Status light must travel from two LEDs on a host board to two arrow windows at the front of a module cage, on the left of a column. Datum: x = 0 column middle, y = 0 mouth, z = 0 mid-height; mm.
- LEDs: 0805, up to 1.0 high, on the board face z = −12.9, at x = −4.65, y = 61.1 and x = −6.15, y = 57.3.
- Windows in a 0.3 web, front face y = −0.175: arrows 2.2 across, corners 0.15. At x = −2.2 it points up and is lit by the first LED; at x = −5.1 it points down and is lit by the second.
- Front holes in a dark guide: 2.1 square, behind the web. Stay within z = ±1.1 ahead of y = 12, clear of moving latches.
- Connector face at y = 48.8, with a hole 1.0 across at x = −2.6, z = −0.7, 1.5 deep. Beyond x = −4.0 a slot 1.5 high runs back to y = 56.4.
- Contacts fill |x| < 4.0 behind the face.
- Goes in from the rear with the connector. 400,000 a year.

Both pipes are moulded as one piece in clear polycarbonate, so one press fit places two lights. Ties 1.0 thick join them near the front and at the connector face. A stud grips the 1.0 hole, and a lug beside it bears on the face. The stud is a 0.9 core with three crush ribs, each 0.2 wide, on a 1.1 circle. A solid 1.1 stud would be too tight: the overlap of 0.1 is 9% of its width, while polycarbonate yields at about 6%, so the stud would yield and shave against the connector's harder glass-filled PPS, and could crack the hole's wall. With ribs only their outer 0.05 is crushed, and the core keeps 0.05 free all round.

The rods are 1.2 wide and 1.4 high, which passes the 1.5 slot. They shift sideways between y = 12 and 44 on bends of 20 radius, gentle enough to keep most of the light inside. At the rear each turns down in a leg that stops 1.2 above the board, 0.2 over the tallest LED. A 45° face at the corner turns the light forward. Polycarbonate reflects totally beyond about 39°, so the face needs no coating.

At the front each rod swells to a 2.0 square head, then ends in an arrow 0.1 smaller all round than its window. The arrow stands through the web, so the whole shape lights. Moulding needs polished cavities, a slide for the arrows, and another for the stud, whose lower ribs would catch in a mould that opens along the legs.

The model, in FreeCAD:

```python
"""Left light pipes. The inner and the outer pipe of one side of a column, tied together and studded to the housing."""

import math

import FreeCAD as App
import Part
from FreeCAD import Vector

T = 0.25
PLAY = 0.1
DRAFT = 0.5
PORT_H = 8.95
PORT_L = 48.8
BAND = 6.8
STANDOFF = 0.3
IN_H = BAND / 2 + PORT_H
OUT_H = IN_H + T
BOARD = -OUT_H - STANDOFF
ARROW_X, ARROW, ARROW_R = (2.2, 5.1), 2.2, 0.15
PIPE_W, PIPE_H, PIPE_R, HEAD, HEAD_Y, ARROW_L = 1.2, 1.4, 20, 2.0, (0.25, 5.2, 8.0), 0.5
PIPE_X, PIPE_Y, PIPE_JOG_Y, TIE = (4.65, 6.15), (61.1, 57.3), (12.0, 44.0), 1.0
LED_H = 1.2
STUD_X = 2.6
STUD_D = 1.1  # over the crush ribs
STUD_CORE = 0.9
RIB_W = 0.2
STUD_L = 1.3


def strip(front, rear, end, t=PIPE_W, r=PIPE_R):
    """The section of a bent strip that jogs from x = front to x = rear."""
    start, (jog_0, jog_1) = HEAD_Y[-1], PIPE_JOG_Y
    angle = math.atan2(rear - front, jog_1 - jog_0)
    sin, cos = math.sin(angle), math.cos(angle)
    sin_half, cos_half = math.sin(angle / 2), math.cos(angle / 2)
    reach = (r + t / 2) * math.tan(abs(angle) / 2)  # from a corner of the middle line to the ends of its arc
    bend = math.copysign(r + t / 2, angle)  # from the middle line to the centre of its first arc

    left, right = (
        [
            Vector(front + s, start, 0),
            Vector(front + s, jog_0 - reach, 0),
            Vector(front + bend + (s - bend) * cos_half, jog_0 - reach - (s - bend) * sin_half, 0),
            Vector(front + reach * sin + s * cos, jog_0 + reach * cos - s * sin, 0),
            Vector(rear - reach * sin + s * cos, jog_1 - reach * cos - s * sin, 0),
            Vector(rear - bend + (s + bend) * cos_half, jog_1 + reach - (s + bend) * sin_half, 0),
            Vector(rear + s, jog_1 + reach, 0),
            Vector(rear + s, end, 0),
        ]
        for s in (-t / 2, t / 2)
    )
    curves = [Part.LineSegment(left[0], right[0]), Part.LineSegment(left[7], right[7])]
    for p in (left, right):
        curves += [
            Part.LineSegment(p[0], p[1]),
            Part.Arc(p[1], p[2], p[3]),
            Part.LineSegment(p[3], p[4]),
            Part.Arc(p[4], p[5], p[6]),
            Part.LineSegment(p[6], p[7]),
        ]
    edges = Part.sortEdges([c.toShape() for c in curves])[0]
    return Part.Face(Part.Wire(edges))


def arrow(x):
    """From left to right the arrows of a column point down, up, down, up."""
    half = ARROW / 2 if x in (-ARROW_X[0], ARROW_X[1]) else -ARROW / 2
    corners = [(-half, -half), (half, -half), (0, half), (-half, -half)]
    outline = Part.makePolygon([Vector(x + u, HEAD_Y[0], v) for u, v in corners])
    solid = Part.Face(outline).makeOffset2D(-PLAY).extrude(Vector(0, -ARROW_L, 0))
    edges = [e for e in solid.Edges if e.BoundBox.YLength > ARROW_L / 2]
    return solid.makeFillet(ARROW_R - PLAY, edges)


def section(x, y, w, h):
    """An upright rectangle across the pipe, centred on (x, y, 0)."""
    corners = [(-w / 2, -h / 2), (w / 2, -h / 2), (w / 2, h / 2), (-w / 2, h / 2), (-w / 2, -h / 2)]
    return Part.makePolygon([Vector(x + u, y, v) for u, v in corners])


def pipe(front, rear, end):
    """One light pipe, from the arrow at its head to the LED under its rear end."""
    body = strip(front, rear, end + PIPE_H / 2).extrude(Vector(0, 0, PIPE_H))
    body.translate(Vector(0, 0, -PIPE_H / 2))

    # leg down to the board's LED
    leg_l = -BOARD - LED_H - PIPE_H / 2
    inset = leg_l * math.tan(math.radians(DRAFT))
    w, h = PIPE_W / 2, PIPE_H / 2
    leg = Part.makeWedge(-w, 0, -h, -h + inset, -w + inset, w, leg_l, h, h - inset, w - inset)
    leg.rotate(Vector(0, 0, 0), Vector(1, 0, 0), -90)
    leg.translate(Vector(rear, end, -PIPE_H / 2))

    # the mirror face that turns the light
    mirror = Part.makeBox(PIPE_W, 2 * PIPE_H, 2 * PIPE_H, Vector(-PIPE_W / 2, 0, -PIPE_H))
    mirror.rotate(Vector(0, 0, 0), Vector(1, 0, 0), 45)
    mirror.translate(Vector(rear, end, 0))

    head = Part.makeLoft(
        [
            section(front, HEAD_Y[0], HEAD, HEAD),
            section(front, HEAD_Y[1], HEAD, HEAD),
            section(front, HEAD_Y[2], PIPE_W, PIPE_H),
        ],
        True,
        True,
    )
    return body.fuse(leg).cut(mirror).fuse(head).fuse(arrow(front))


side = -1

inner_pipe, outer_pipe = (
    pipe(side * front, side * rear, end) for front, rear, end in zip(ARROW_X, PIPE_X, PIPE_Y)
)
pipes = inner_pipe.fuse(outer_pipe)

# tie bars
for (inner, outer), y in ((ARROW_X, HEAD_Y[-1] + TIE), (PIPE_X, PORT_L - TIE)):
    x = side * (inner + outer) / 2 - (outer - inner) / 2
    pipes = pipes.fuse(Part.makeBox(outer - inner, TIE, TIE, Vector(x, y, -PIPE_H / 2)))

# a lug that bears on the housing's face
lug_w, lug_h = PIPE_X[0] - STUD_X + STUD_D / 2, STUD_D + 2 * PLAY
lug = Part.makeBox(
    lug_w,
    TIE,
    lug_h,
    Vector(
        side * (STUD_X + PIPE_X[0] - STUD_D) / 2 - lug_w / 2,
        PORT_L - TIE,
        -PIPE_H / 2 - lug_h / 2,
    ),
)

origin, along = Vector(0, 0, 0), Vector(0, 1, 0)
tip = 2 * PLAY
stud = Part.makeCylinder(STUD_D / 2, STUD_L - tip, origin, along).fuse(
    Part.makeCone(STUD_D / 2, STUD_D / 2 - tip, tip, Vector(0, STUD_L - tip, 0), along)
)

# three crush ribs on a thinner core, since a solid stud would yield in its hole
core = Part.makeCylinder(STUD_CORE / 2, STUD_L, origin, along)
core.rotate(origin, Vector(0, -1, 0), 90)  # its seam lies under a rib
ribs = []
for i in range(3):
    rib = Part.makeBox(STUD_D / 2, STUD_L, RIB_W, Vector(STUD_D / 4, 0, -RIB_W / 2))
    rib.rotate(origin, Vector(0, -1, 0), 90 + 120 * i)
    ribs.append(rib)
ribbed = core.multiFuse(ribs)
stud = stud.common(ribbed)
stud.translate(Vector(side * STUD_X, PORT_L, -PIPE_H / 2))

result = pipes.fuse(lug).fuse(stud).removeSplitter()
Part.show(result)
```
